Air becomes vacuum inside this housing, bolted behind an ejector's body. In mm: x from its front face, z from base, y from middle.
- Body openings 11 wide: z 7.5–16.5 (exhaust), 26–38, 41–53 (suction); supply hole 3.2 at z 61.8.
- Holds an upright stack, loaded from below: keyed plug, two diffusers, nozzle; 7.45, 6.8, 6.45, 6.4 across; top at z 59.5. Its 1 mm O-rings sit at z 22.5, 39.5, 57.5 on roots 5.6, 5.3, 5.0.
- Clamps a 1 mm rubber flap, z 26.3–28.5, on a seat 3.5 ahead of the front face.
- M2.5 screws pass at z 60, y ±5.4 and z 3.7, y 0.
- Front seals: a 1 mm rubber gasket round all three openings, reaching 1.3 beyond them; a 4 x 1 O-ring round the supply hole.
- Rear: vacuum sensing hole, y -4, z 45.5.
- 0.7 MPa above the nozzle, proof 1.05; at most 18 wide; 30,000 yearly.

One bore has to hold the whole stack in line, so a single core pin forms it from below. It narrows from 7.6 mm at the base to 6.6 mm at z = 59.8. The taper frees the pin, and each O-ring meets its full squeeze only at its own place. There the gap is 0.8 mm, a 20 % squeeze. Short cones above the openings lead the rings back into the bore.

PBT-GF30 is stiff and takes up little water, so the bore keeps its size. The openings are pockets that leave a 1.8 mm back wall, and the thick sides are cored from behind.

The thinnest pressure wall, 0.7 mm, lies between the bore and the upper screw holes. At proof it carries about 1.05 x 3.3 / 0.7 = 5 MPa.

A rib reaches 2.75 mm beyond the front face and presses the flap's root to 0.75 mm. Recesses 0.75 mm deep take the face seals.

The model, in CadQuery:

```python
"""Ejector housing."""

from math import radians, tan
import cadquery as cq

THICK = 16
BODY_L = 60
BODY_H = 70
HOUSING_L = 11.5
EDGE = 0.4
DRAFT = 0.5  # on the mouldings' sides
GASKET_SEAT = 0.75
LAND = 1.3
FACE_SEAT_D = 6.2
STACK_SCREWS = [(-5.4, 60), (5.4, 60), (0, 3.7)]  # (y, z): two upper, one low
OUTLET_Z = 61.8
OUTLET_D = 3.2
JET_X, BORE_D, BORE_TOP = HOUSING_L / 2, 7.6, 67
MOUTH_W, FIRST_MOUTH, SECOND_MOUTH, EXHAUST_MOUTH = 11, (41, 53), (26, 38), (7.5, 16.5)
FLAP_X = 56.5
FLAP_T = 1
FLAP_W = 10
FLAP_ROOT = 2.2
PLUG_H, SECOND_H, FIRST_H, NOZZLE_H = 14, 23.6, 17.9, 4  # shoulder to shoulder
FIRST_Z = PLUG_H + SECOND_H
NOZZLE_Z = FIRST_Z + FIRST_H
STACK_PLAY = 0.3
KEY_L, KEY_W, KEY_H = 4.5, 1.8, 1.2  # on the bore plug
SENSE_Y = -4
SENSOR_Z = 45.5


def span(size, middle=0):
    return middle - size / 2, middle + size / 2


def grown(ends, by):
    return ends[0] - by, ends[1] + by


def across(x):
    """The (y, z) workplane at x."""
    return cq.Workplane("YZ", origin=(x, 0, 0))


def rounded(u, v, r):
    """A rectangle between the ends u and v, with rounded corners."""
    return (
        cq.Sketch()
        .push([(sum(u) / 2, sum(v) / 2)])
        .rect(u[1] - u[0], v[1] - v[0])
        .reset()
        .vertices()
        .fillet(r)
    )


def jet_bore(z):
    return BORE_D - 2 * z * tan(radians(DRAFT))


def gasket_outline(margin):
    return span(MOUTH_W + 2 * margin), grown((EXHAUST_MOUTH[0], FIRST_MOUTH[1]), margin), 1 + margin


def jet_core():
    """The bore for the nozzle and diffusers, open at the bottom; above each mouth a cone leads the O-rings in"""
    step = NOZZLE_Z + NOZZLE_H + STACK_PLAY
    corners = [(0, 0), (BORE_D, 0)]  # diameter, height
    for low, high in (EXHAUST_MOUTH, SECOND_MOUTH, FIRST_MOUTH):
        corners += [(jet_bore(low), low), (jet_bore(low), high), (jet_bore(high + 0.5), high + 0.5)]
    corners += [(jet_bore(step), step), (5.2, step), (5.05, BORE_TOP), (0, BORE_TOP)]
    key = cq.Workplane("XY").box(KEY_L + 0.2, KEY_W + 0.2, KEY_H + 0.1, centered=(False, True, False))
    return (
        cq.Workplane("XZ")
        .polyline([(d / 2, z) for d, z in corners])
        .close()
        .revolve(360, (0, 0, 0), (0, 1, 0))
        .union(key)
        .translate((JET_X, 0, 0))
    )


back, clamp = HOUSING_L - 1.8, (SECOND_MOUTH[0] + 0.5, SECOND_MOUTH[0] + 0.3 + FLAP_ROOT)

housing = across(0).placeSketch(rounded(span(THICK), (0, BODY_H), EDGE)).extrude(HOUSING_L, taper=DRAFT)
housing = housing.cut(across(0).placeSketch(rounded(*gasket_outline(LAND + 0.15))).extrude(GASKET_SEAT))
housing = housing.cut(across(0).center(0, OUTLET_Z).circle(FACE_SEAT_D / 2).extrude(GASKET_SEAT))
housing = housing.cut(across(0).center(0, OUTLET_Z).circle(OUTLET_D / 2).extrude(JET_X))

for mouth in (FIRST_MOUTH, (clamp[1] + 0.3, SECOND_MOUTH[1]), EXHAUST_MOUTH):
    housing = housing.cut(across(0).placeSketch(rounded(span(MOUTH_W), mouth, 1)).extrude(back, taper=DRAFT))

# clamps the flap
housing = housing.union(
    across(GASKET_SEAT)
    .placeSketch(rounded(span(FLAP_W - 1), clamp, 0.4))
    .extrude(FLAP_X + 0.75 * FLAP_T - BODY_L - GASKET_SEAT, taper=DRAFT)
)

housing = housing.cut(jet_core())
housing = housing.cut(across(back).center(SENSE_Y, SENSOR_Z).circle(1).extrude(HOUSING_L - back))  # vacuum sensing hole

for screw in STACK_SCREWS:
    housing = housing.cut(across(HOUSING_L).center(*screw).circle(2.9 / 2).extrude(-HOUSING_L, taper=DRAFT))

for y in ((-6.7, -4.8), (4.8, 6.7)):  # coring
    for z in ((1.5, 6.2), (17.8, 27.5), (54.2, 57.5), (62.5, 68.4)):
        housing = housing.cut(
            across(HOUSING_L).placeSketch(rounded(y, z, 0.6)).extrude(2.2 - HOUSING_L, taper=DRAFT)
        )

result = housing
```
